This gear drives the three planets of a small planetary gearbox at up to 5,000 rpm, with 3.82 N·m at peak. The planets are spur gears of 36 teeth, module 0.6, 20° pressure angle, on an 18 mm radius, and they lie from 1.35 to 15.35 mm in front of the input hub's front face, the datum; the carrier's floor is 17.5 mm in front of it. The hub carries and turns the gear through a 12 mm bore in a nose 19 mm across; 11 mm deep, it opens into the 14 mm bore for the motor's shaft. Each mesh should have 0.03 mm of backlash, half of it from this gear; the gears run in grease for life, and the yearly need is 5,000.

The 18 mm centre distance fixes 24 teeth: 0.6 × (24 + 36) / 2. Peak torque puts 3,820 / (3 × 7.2) = 177 N on each mesh, and every tooth meets one planet after another, so the flanks must be hard. The gear is hobbed in 16MnCr5 and carburised thinly, which leaves a tough core in such small teeth.

The toothed part is 16 mm long. It covers the full width of the planets and ends 1.5 mm short of the carrier's floor. Lead-ins of 0.8 mm help it find three planets at once when the gearbox is closed.

The shank is ground to 12.04 mm for a 0.04 mm press fit, which carries the torque without a key. It lies below the 12.9 mm tooth roots, so the hob can run out over it. At 10.5 mm long it ends 0.5 mm short of the motor shaft's bore, and the teeth seat on the hub's face.

The model, in CadQuery:

```python
"""Sun. z = 0 is the front end of the teeth, and +z points to the rear; the hub's front face, the datum, lies at z = 16."""

from math import acos, cos, degrees, pi, radians, sin, tan
import cadquery as cq

PRESS_FIT = 0.04
LEAD_IN = 0.5
MODULE, PRESSURE_ANGLE, TOOTH_LEAD_IN = 0.6, 20, 0.8
TOOTH_THINNING = 0.015
SUN_TEETH = 24
SUN_W, SUN_SHANK_D, SUN_SHANK_L = 16, 12, 10.5


def polar(radius, angle):
    return cq.Vector(radius * cos(radians(angle)), radius * sin(radians(angle)), 0)


def flank(teeth, thinning, inner, outer, steps=2):
    """(radius, degrees off the tooth's middle) along an involute flank."""
    pitch_r = MODULE * teeth / 2
    base_r = pitch_r * cos(radians(PRESSURE_ANGLE))
    involute = lambda r: tan(acos(base_r / r)) - acos(base_r / r)
    start = max(inner, base_r)
    radii = [start + (outer - start) * k / steps for k in range(steps + 1)]
    return [(r, degrees((pi * MODULE / 2 - thinning) / 2 / pitch_r + involute(pitch_r) - involute(r))) for r in radii]


def gear_outline(teeth, thinning, dedendum=1.25, addendum=1.0):
    """A spur gear with a tooth on +x."""
    root_r, tip_r = MODULE * (teeth / 2 - dedendum), MODULE * (teeth / 2 + addendum)
    side, step = flank(teeth, thinning, root_r, tip_r), 360 / teeth
    below = side[0][0] - root_r
    foot, edges = side[0][1] + degrees(below / 2 / root_r), []
    for k in range(teeth):
        rising = [polar(r, k * step - a) for r, a in side]
        falling = [polar(r, k * step + a) for r, a in side[::-1]]
        if below > 0:
            edges.append(cq.Edge.makeTangentArc(rising[0], -rising[0], polar(root_r, k * step - foot)))
        edges += [
            cq.Edge.makeThreePointArc(*rising),
            cq.Edge.makeThreePointArc(rising[-1], polar(tip_r, k * step), falling[0]),
            cq.Edge.makeThreePointArc(*falling),
        ]
        if below > 0:
            edges.append(cq.Edge.makeTangentArc(falling[-1], -falling[-1], polar(root_r, k * step + foot)))
        edges.append(cq.Edge.makeThreePointArc(*[polar(root_r, k * step + a) for a in (foot, step / 2, step - foot)]))
    return cq.Wire.assembleEdges(edges)


def gear_blank(teeth, width, over=0):
    """The tip circle, with a lead-in at each end of the teeth."""
    return (
        cq.Workplane("XY")
        .circle(MODULE * (teeth + 2) / 2 + over)
        .extrude(width)
        .edges("%CIRCLE")
        .chamfer(TOOTH_LEAD_IN + over)
    )


sun_shank = (
    cq.Workplane("XY", origin=(0, 0, SUN_W))
    .circle((SUN_SHANK_D + PRESS_FIT) / 2)
    .extrude(SUN_SHANK_L)
    .faces(">Z")
    .edges()
    .chamfer(LEAD_IN)
)

sun = (
    cq.Workplane("XY")
    .newObject([gear_outline(SUN_TEETH, TOOTH_THINNING)])
    .toPending()
    .extrude(SUN_W)
    .intersect(gear_blank(SUN_TEETH, SUN_W, 1))
    .union(sun_shank)
)

result = sun
```
